Wanted: the driving pulley for a robot's wrist bend. Lengths are from the motor's flange face.

- Shaft 19 mm, shoulder at 5 mm, end at 55 mm, 6 mm key, M6 thread in the end.
- Belt: HTD 8M, 20 mm wide, running from 35 to 55 mm. It drives a 40-tooth pulley at 0.6 of the motor's speed.
- Torque 7.5 Nm, peaks of 18 Nm, both ways, up to 2230 rpm. Play shows at the tool.
- The belt is slipped on from the shaft's end after the pulley is in place. A separate disc, 68 mm across, is then screwed on there. It guides the belt on that side and clamps the pulley against the shoulder.
- Dry, closed belt room. 300 a year.

The ratio sets 24 teeth, and the 8 mm pitch then gives a rim of 59.7 mm. At 18 Nm the belt pulls with 18 / 0.0306 m = 590 N.

I turn it from C45 and mill the grooves with a profile cutter. They have the true HTD form, 3.53 mm deep, since a loose form would add play. Blackening is enough in a dry room.

The toothed face is 22 mm wide for the 20 mm belt. On the motor's side a fixed lip, 68 mm across and 2 mm thick, keeps the belt on. The outer side stays open for fitting, until the disc closes it.

The lip is a separate steel ring. It stands 7.7 mm above the groove floors, so in one piece with the pulley it would stop the cutter: even a 50 mm profile cutter needs 18 mm to run out. Behind the teeth there is only a 50 mm seat, 2 mm long and 1.3 mm below the groove floors, so the grooves are milled right through. The ring, with a 50 mm bore to H7, then goes on over the hub, is pressed onto the seat, which is ground to p6, against the ends of the teeth, and is staked. It is a piece of its own, and the model below is the pulley without it.

A 30 mm hub reaches back to the shoulder. The whole is 50.5 mm long, 0.5 mm beyond the shaft, so the disc clamps the pulley.

The model, in CadQuery:

```python
"""Motor pulley, without its lip ring. z = 0 is its outer end, 55.5 mm from the motor's flange face; z runs toward the motor."""

import math
import cadquery as cq


def polar(r, angle):
    return r * math.cos(math.radians(angle)), r * math.sin(math.radians(angle))


MOTOR_SHAFT, MOTOR_KEY, MOTOR_SHOULDER = 19, 6, 5
MOTOR_WALL = -178.5
BELT_PITCH = 8
SMALL_PULLEY, PULLEY_FACE, PULLEY_END = 24, 22, -234
GROOVE = (3.53, 2.68, 11.3, 0.87)  # HTD 8M after ISO 13050: depth, floor radius, flank angle, tip radius
KEYWAY = 2.8  # DIN 6885, depth in the hub
PULLEY_LIP = 2  # thickness of the lip ring, which is pressed on after the grooves are milled
LIP_SEAT_D = 50  # p6, for the ring; it lies below the groove floors, so that the cutter runs out over it
SMALL_PULLEY_HUB = 30
SMALL_PULLEY_LENGTH = MOTOR_WALL - MOTOR_SHOULDER - PULLEY_END


def keyed_bore(d, key, length):
    profile = [(0, 0), (d / 2 + 0.5, 0), (d / 2, 0.5), (d / 2, length - 0.5), (d / 2 + 0.5, length), (0, length)]
    bore = cq.Workplane("XZ").polyline(profile).close().revolve(360, (0, 0), (0, 1))
    keyway = cq.Workplane("XY").box(d / 2 + KEYWAY, key, length, centered=(False, True, False))
    return bore.union(keyway)


def pulley_d(count):
    return round(count * BELT_PITCH / math.pi - 1.372, 2)


def groove_side(count):
    """One side of the groove on +x: the two ends of the flank, and where the tip runs into the rim."""
    (depth, floor, angle, tip), rim = GROOVE, pulley_d(count) / 2
    centre, along, across = cq.Vector(rim - depth + floor, 0), cq.Vector(*polar(1, angle)), cq.Vector(*polar(1, angle + 90))
    level = centre + across * (floor + tip)
    flank = math.sqrt((rim - tip) ** 2 - level.dot(across) ** 2) - level.dot(along)
    tip_centre = level + along * flank
    return centre + across * floor, tip_centre - across * tip, tip_centre.normalized() * rim


def toothed_rim(count):
    rim, step = pulley_d(count) / 2, 360 / count
    foot, shoulder, land = groove_side(count)

    def at(point, groove, side):
        """The point on one side (1 or -1) of a groove."""
        return polar(point.Length, groove * step + side * math.degrees(math.atan2(point.y, point.x)))

    profile = cq.Workplane("XY").moveTo(*at(foot, 0, -1))
    for k in range(count):
        profile = (
            profile
            .threePointArc(polar(rim - GROOVE[0], k * step), at(foot, k, 1))
            .lineTo(*at(shoulder, k, 1))
            .tangentArcPoint(at(land, k, 1), relative=False)
            .threePointArc(polar(rim, (k + 0.5) * step), at(land, k + 1, -1))
            .tangentArcPoint(at(shoulder, k + 1, -1), relative=False)
            .lineTo(*at(foot, k + 1, -1))
        )
    return profile.close().extrude(PULLEY_FACE)


pulley = (
    toothed_rim(SMALL_PULLEY)
    .faces(">Z").workplane(origin=(0, 0, 0))
    .circle(LIP_SEAT_D / 2).extrude(PULLEY_LIP)
    .faces(">Z").workplane(origin=(0, 0, 0))
    .circle(SMALL_PULLEY_HUB / 2).extrude(SMALL_PULLEY_LENGTH - PULLEY_FACE - PULLEY_LIP)
    .cut(keyed_bore(MOTOR_SHAFT, MOTOR_KEY, SMALL_PULLEY_LENGTH))
)

result = pulley
```
